Under a rotary table, this part grips the bearing's inner ring and ends the swing by striking a sliding stop block. Heights are from the ring's underside.
- Inner ring: 63.5 mm bore, 6.35 mm wide, touchable out to 67 mm diameter. It needs centring from -35 to 80 °C.
- Aluminium table: its shoulder bears on the ring's top, and its 63.43 mm boss reaches into the ring's bore: flat underside at 3.55 mm, with a 21 mm hub reaching down to 0.95 mm. It can be tapped and reamed to suit.
- Housing floor: 0.8 mm below the datum.
- Stop block: its head, 8.7 mm long and 6.1 mm wide with ends crowned to 12 mm, stands up to 1.95 mm. It slides on a straight line 22.55 mm from the axis, up to 9.2 mm either way.
- Swing: 45 degrees each way from the middle, each end adjustable by 8 over to 15 under.
- Blow: 2.2 kN, or 50 N m, at the end of each stroke.
- 1,500 a year.

The blow wants hard faces on a tough body, so I take 42CrMo4 and laser-harden only the two striking faces.

The plate is a 63.48 mm spigot with a 0.6 mm lip, 67 mm across, under the ring. Being steel, the spigot grows with the ring and keeps it centred. Its top stops 0.2 mm short of the table, so the screws clamp the ring.

An arc 3.1 mm deep in the underside clears the block's head. It ends 41.5 degrees each side of its middle, which puts each face within 11.5 degrees of square at the blow, over the whole setting range. It opens into the 30 mm centre hole, so no thin inner wall lies beside the heated faces. The arc's roof does meet them and is only 0.85 mm thick: an induction coil would harden it through, so the laser's track stops short of the root. Its root has a 0.5 mm radius.

Six countersunk M3 screws clamp, and four 6 mm dowels on a 52 mm circle carry the 50 N m, about 480 N each if shared evenly. The screws are spaced unevenly, so all six meet their holes one way only. The dowels would also go in half a turn round, so check that all six screw holes line up before pressing the plate home.

CAD program (build123d, mm):

```python
"""Clamp plate. z = 0 is its top. The arc in its underside lies about +x; its hardened ends strike the puck, which is the sliding stop block."""

import math
from build123d import *

HEIGHT = 33  # base to tool face
EDGE = 0.3  # broken edges and lead-ins
GAP = 0.2  # between what turns and what stands, and behind each clamp
SWING = 90
BEARING_ID = 63.5
BEARING_B = 6.35
BEARING_TOP = 29.5
BEARING_Z = BEARING_TOP - BEARING_B
INNER_SHOULDER_D = 67
PLATE_D = BEARING_ID - 0.02
BOSS_T = 6.3
PLATE_TOP = HEIGHT - BOSS_T - GAP  # the screws still clamp an inner ring that is 0.13 under its width
PLATE_HOLE = 30
PLATE_SEAT = PLATE_TOP - BEARING_Z
PLATE_H = PLATE_SEAT + 0.6
ARC_ID, ARC_OD, ARC_DEEP, ARC_CORNER, ARC_ROOT = 24, 59, 3.1, 2.6, 0.5  # the arc in its underside, open to the centre hole, in which the puck's head stands
SCREW_PCD, SCREW_ANGLES = 56, (60, 120, 150)  # each way from the arc's middle: all six screws meet their holes one way only
SCREW_HEAD = 6.72
SCREW_CLEAR = 3.4
SCREW_SUNK = 0.1
PIN_PCD, PIN_ANGLES = 52, (80, 100)  # four dowels, pressed into plate and table, carry the blow on the stop
PIN_D = 6
PIN_PRESS = 0.02
UNDERTRAVEL = 15
OVERTRAVEL = 8
FACE_LEAD = (UNDERTRAVEL - OVERTRAVEL) / 2  # the arc's radial end faces strike the puck square amid that range
ARC_HALF = SWING / 2 - FACE_LEAD
SIDES = (1, -1)  # left (+y) and right


def polar(r, degrees):
    return r * math.cos(math.radians(degrees)), r * math.sin(math.radians(degrees))


def either_side(pcd, angles, middle=0):
    return [polar(pcd / 2, middle + way * a) for a in angles for way in SIDES]


def point_of(d, angle=140):
    """The length of a drill's point."""
    return d / 2 / math.tan(math.radians(angle / 2))


def half_section(*points):
    """A closed outline of (radius, z), ready to be revolved about z."""
    with BuildSketch(Plane.XZ) as outline:
        with BuildLine():
            Polyline(*points, close=True)
        make_face()
    return outline.sketch


def hole(*steps, point=0, mouth=0):
    """What a stepped hole takes away, from z = 0 down. steps: (diameter, depth); point: the drill's angle; mouth: its chamfer."""
    (d, _), top = steps[0], mouth
    outline = [(0, 0), (d / 2 + mouth, 0)] if mouth else [(0, 0)]
    for d, depth in steps:
        outline += [(d / 2, -top), (d / 2, -depth)]
        top = depth
    with BuildPart() as cutter:
        revolve(half_section(*outline, (0, -top - (point_of(d, point) if point else 0))), Axis.Z)
    return cutter.part


def facing(at, outward):
    """A plane on a face, for holes that go in against outward."""
    return Plane(origin=at, z_dir=outward)


r, lip = PLATE_D / 2, INNER_SHOULDER_D / 2
with BuildPart() as plate:
    revolve(half_section((0, 0), (r - EDGE, 0), (r, -EDGE), (r, -PLATE_SEAT), (lip, -PLATE_SEAT), (lip, -PLATE_H), (0, -PLATE_H)), Axis.Z)
    with BuildSketch(Plane.XY.offset(-PLATE_H)) as arc:
        with BuildLine():
            inner, outer = (CenterArc((0, 0), d / 2, -ARC_HALF, 2 * ARC_HALF) for d in (ARC_ID, ARC_OD))
            for end in (0, 1):
                Line(inner @ end, outer @ end)
        make_face()
        fillet(arc.vertices(), ARC_CORNER)
    extrude(amount=ARC_DEEP, mode=Mode.SUBTRACT)
    fillet(plate.edges().filter_by_position(Axis.Z, ARC_DEEP - PLATE_H - 0.01, ARC_DEEP - PLATE_H + 0.01).filter_by(Plane.XY), ARC_ROOT)
    Hole(PLATE_HOLE / 2)
    with Locations(*[facing((x, y, -PLATE_H), (0, 0, -1)) for x, y in either_side(SCREW_PCD, SCREW_ANGLES)]):
        CounterSinkHole(SCREW_CLEAR / 2, SCREW_HEAD / 2 + SCREW_SUNK, PLATE_H, 90)
    with Locations(*[facing((x, y, -PLATE_H), (0, 0, -1)) for x, y in either_side(PIN_PCD, PIN_ANGLES)]):
        add(hole((PIN_D - PIN_PRESS, PLATE_H), mouth=EDGE), mode=Mode.SUBTRACT)

result = plate.part
```
